Please design the spool for a rotor's field coil. The coil is 364 turns of wire 0.9 mm over its enamel, wound under tension at a pitch of 0.91: 25.0 mm long and 12.74 deep.

Two steel poles close on the spool from both ends. Their 45 mm hubs meet at the middle plane, our datum, and their inner faces stand at ±14.5 out to radius 28, and 0.7 further back beyond it. A separate 0.9 mm insulating cap goes between spool and pole at each end; its ribs fill that step, and it is cut away at the valleys.

Each pole has six valleys, 60° apart, and the front set is turned 30° from the rear. At radius 34.5 a valley is 11.2 wide at the pole's face and 10.2 wide 1.6 mm deeper. The spool must hold the poles at that 30° during assembly and make the coil turn with them. Both wire ends leave rearward, through opposite valleys.

Expect 160 °C and 12,000 rpm. 100,000 a year.

The wire needs a smooth, closed barrel, so this is one injection moulding in PA6-GF30, with two slides forming the winding room. The glass stiffens it when hot; its life at 160 °C is still to be tested.

The barrel is about 1.2 thick at the middle. Its bore is 0.08 under the hub size there and then opens by 0.2 a side for draft, so it grips only near the middle. The flanges reach radius 36.6, just past the coil's 36.4. With the caps they are 0.04 a side too long for the poles, which pinch them tight.

Four wedge keys at each end enter the valleys. They narrow from 11.8 to 10, following the valley's own taper, so they centre as the poles close, with about 0.1 a side left at the tip.

The other two rear valleys each get a 3 mm peg, for a lead to turn round. A 1.2 mm slot through the rear flange brings the start of the wire out behind the winding.

The part in CadQuery (millimetres):

```python
"""Bobbin. Two like ends, half a claw pitch apart. The rear one also has a peg for each lead, and a slot for the start of the wire."""

import cadquery as cq

claws = 6
claw_pitch = 360 / claws
disc_z = 14.5
hub_r = 22.5
wire_pitch = 0.91
turns = 26
coil_in_r = 23.7
coil_w = (turns + 1.5) * wire_pitch
grip, grip_l, pinch, bore_draft, bobbin_fillet = 0.08, 2.5, 0.04, 0.2, 0.4
flange_r, flange_draft = 36.6, 0.2
key_r, key_t, key_h, key_root, key_tip = 34.5, 1, 3.2, 11.8, 10  # wedges in four valleys of each pole: they drive the spool and mesh the claws
peg_d, peg_r, peg_h = 3, 34.8, 4.2
start_slot_w, start_slot_y = 1.2, 2.8  # brings the start of the wire out behind the winding
cap_t = 0.9
barrel_r, window_z, flange_z = hub_r - grip / 2, coil_w / 2, disc_z + pinch - cap_t

key = (
    cq.Workplane("YZ")
    .workplane(offset=key_r)
    .polyline([(-key_root / 2, flange_z), (key_root / 2, flange_z), (key_tip / 2, flange_z + key_h), (-key_tip / 2, flange_z + key_h)])
    .close()
    .extrude(key_t)
)

section = (
    cq.Sketch()
    .polygon([
        (barrel_r, 0), (barrel_r, grip_l), (barrel_r + bore_draft, flange_z), (flange_r, flange_z),
        (flange_r, window_z + flange_draft), (coil_in_r, window_z), (coil_in_r, 0), (barrel_r, 0),
    ])
    .vertices(
        cq.selectors.NearestToPointSelector((barrel_r + bore_draft, flange_z, 0))
        + cq.selectors.NearestToPointSelector((coil_in_r, window_z, 0))
    )
    .fillet(bobbin_fillet)
    .reset()
)
end = cq.Workplane("XZ").placeSketch(section).revolve(360, (0, 0, 0), (0, 1, 0))
for k in (-2, -1, 1, 2):
    end = end.union(key.rotate((0, 0, 0), (0, 0, 1), k * claw_pitch))

bobbin = end.union(
    end.rotate((0, 0, 0), (1, 0, 0), 180).rotate((0, 0, 0), (0, 0, 1), claw_pitch / 2)
)
for x in (peg_r, -peg_r):
    bobbin = bobbin.union(
        cq.Workplane(obj=cq.Solid.makeCone(peg_d / 2, peg_d / 2 - 0.1, peg_h, pnt=cq.Vector(x, 0, flange_z)))
    )
bobbin = bobbin.cut(
    cq.Workplane("XY")
    .box(flange_r, start_slot_w, 4)
    .translate((-coil_in_r - bobbin_fillet - flange_r / 2, start_slot_y, flange_z))
)

result = bobbin
```
